Around each of a breaker's four conductors sits a small measuring coil of 3,000 turns of 0.12 mm wire, which must give at least 0.15 V at 630 A, 50 Hz, and stay true to scale during a fault of 50 kA; this part carries the winding, which adds 1 mm on every face. The finished coil slips over an insulating tube 28.9 x 12.8 mm with 2 mm corners, and over two ribs that centre it. These stand on the middle of the tube's broad faces, 2 mm wide, and measure 30.6 mm over their tips at the coil's seat and 30.4 mm at its far end. The coil lies in a chamber 41.3 mm wide, and has 11.5 mm of length along the tube before the next coil. It runs warm beside the conductor, and 40,000 are needed a year.

Iron would saturate at 50 kA, so the core has to be non-magnetic, and the former itself can be the core. A plain ring of flame-retardant, glass-filled PBT does this and keeps its shape in the warmth.

The tube measures 30.4 mm over its rounded corners. With 1 mm of wire inside, a bore of 32.6 mm would leave 30.6 mm clear. That passes the tube, but has no play over the ribs, which also measure 30.6 mm at the seat, so the coil would jam or scrape its wire. The bore therefore narrows from 33.0 to 32.9 mm, which leaves 30.9 mm clear and 0.3 mm of play over the ribs. Outside, 38 mm grows to 40 mm when wound, which fits the chamber. The ring is 6 mm wide, so the coil takes 8 of the 11.5 mm.

The average turn encloses about 3.5 × 7 mm, less 0.9 mm² at its rounded corners, at a radius of 17.7 mm. With 3,000 turns that gives 0.16 V at 630 A, a little over the need. The ring is injection moulded, with 0.6° of draft on bore and rim and a nearly even wall of 2.4 to 2.6 mm. Sharp edges can damage the enamel of so fine a wire and short some turns, so all four have a radius of 0.5 mm. The mould parts where the lower two radii meet bore and rim, and any flash there is tumbled off before winding.

The part in CadQuery (millimetres):

```python
"""Coil former."""

import math

import cadquery as cq

DRAFT = 0.6
SENSOR = (40, 30.7, 8)
SENSOR_BUILD = 1
PLAY = 0.3  # of the wound coil over the tube's ribs
EDGE_R = 0.5  # spares the wire's enamel

outer, bore, width = SENSOR
outer_radius = outer / 2 - SENSOR_BUILD
bore_radius = (bore + PLAY) / 2 + SENSOR_BUILD
height = width - 2 * SENSOR_BUILD
narrowing = height * math.tan(math.radians(DRAFT))

# The outside narrows upwards, the bore narrows downwards
result = (
    cq.Workplane("XZ")
    .polyline(
        [
            (bore_radius - narrowing, 0),
            (outer_radius, 0),
            (outer_radius - narrowing, height),
            (bore_radius, height),
        ]
    )
    .close()
    .revolve(360, (0, 0), (0, 1))
    .edges("%CIRCLE")
    .fillet(EDGE_R)
)
```
